On the underside of a painted steel switch box, we need a fixed point to which the operating handle can be padlocked at off. The handle turns about a vertical axis, and its own 8 mm padlock hole then lies 10 mm below the box, directly in front of that axis, in a plate whose front face is 21 mm from it. As it turns, parts of the handle pass the front at up to 25 mm radius at that height, its arms pass 19 mm below the box, and the cover's edge starts 42.5 mm in front of the axis; shackles are 7 mm thick, and 2,000 are needed yearly.

An angle of 2.5 mm S235 does the job: one leg is spot-welded under the box and the other hangs down with the hole. It is laser-cut, bent and drilled. Spot welds need bare steel, so it is powder coated together with the box, after welding.

The hanging leg's rear face stands 27 mm from the axis. That clears the handle's 25 mm sweep and leaves 6 mm between the two padlock plates. The leg is 16 mm long, so the arms pass 3 mm beneath it. The welded foot runs forward to 42 mm and stops just short of the cover's edge.

The 8 mm hole lies 10 mm below the box, in line with the handle's. Its edge is only 1.5 mm from the end of the bend, where a hole cut in the flat could be pulled out of round, so it is drilled after bending. The tab is 15 wide, which leaves 3.5 mm of steel on each side of the hole and 2 mm below it.

CAD program (FreeCAD, mm):

```python
"""Padlock tab, the way up it is fitted: z = 0 is the underside of the box, and -y points to the front.
y = 0 is the hanging leg's rear face, 27 mm in front of the handle's axis; x = 0 is in line with that axis."""

import math

import FreeCAD as App
import Part
from FreeCAD import Vector

PLATE, PLATE_R = 2.5, 2  # sheet thickness and inside bend radius
PADLOCK_D = 8
TAB_W = 15
TAB_L = 15
TAB_H = 16
PADLOCK_DROP = 10


def at(y, z):
    """A point of the section, on the tab's low x side."""
    return Vector(-TAB_W / 2, y, z)


bend = -(PLATE + PLATE_R)  # y and z of the bend's centre
outer = bend + (PLATE + PLATE_R) * math.sqrt(0.5)
inner = bend + PLATE_R * math.sqrt(0.5)

section = Part.Wire([
    Part.makeLine(at(-TAB_L, 0), at(bend, 0)),
    Part.Arc(at(bend, 0), at(outer, outer), at(0, bend)).toShape(),
    Part.makeLine(at(0, bend), at(0, -TAB_H)),
    Part.makeLine(at(0, -TAB_H), at(-PLATE, -TAB_H)),
    Part.makeLine(at(-PLATE, -TAB_H), at(-PLATE, bend)),
    Part.Arc(at(-PLATE, bend), at(inner, inner), at(bend, -PLATE)).toShape(),
    Part.makeLine(at(bend, -PLATE), at(-TAB_L, -PLATE)),
    Part.makeLine(at(-TAB_L, -PLATE), at(-TAB_L, 0)),
])
tab = Part.Face(section).extrude(Vector(TAB_W, 0, 0))

# padlock hole, through the hanging leg only
hole = Part.makeCylinder(PADLOCK_D / 2, PLATE + 2, Vector(0, 1, -PADLOCK_DROP), Vector(0, -1, 0))
tab = tab.cut(hole)

result = tab
Part.show(result)
```
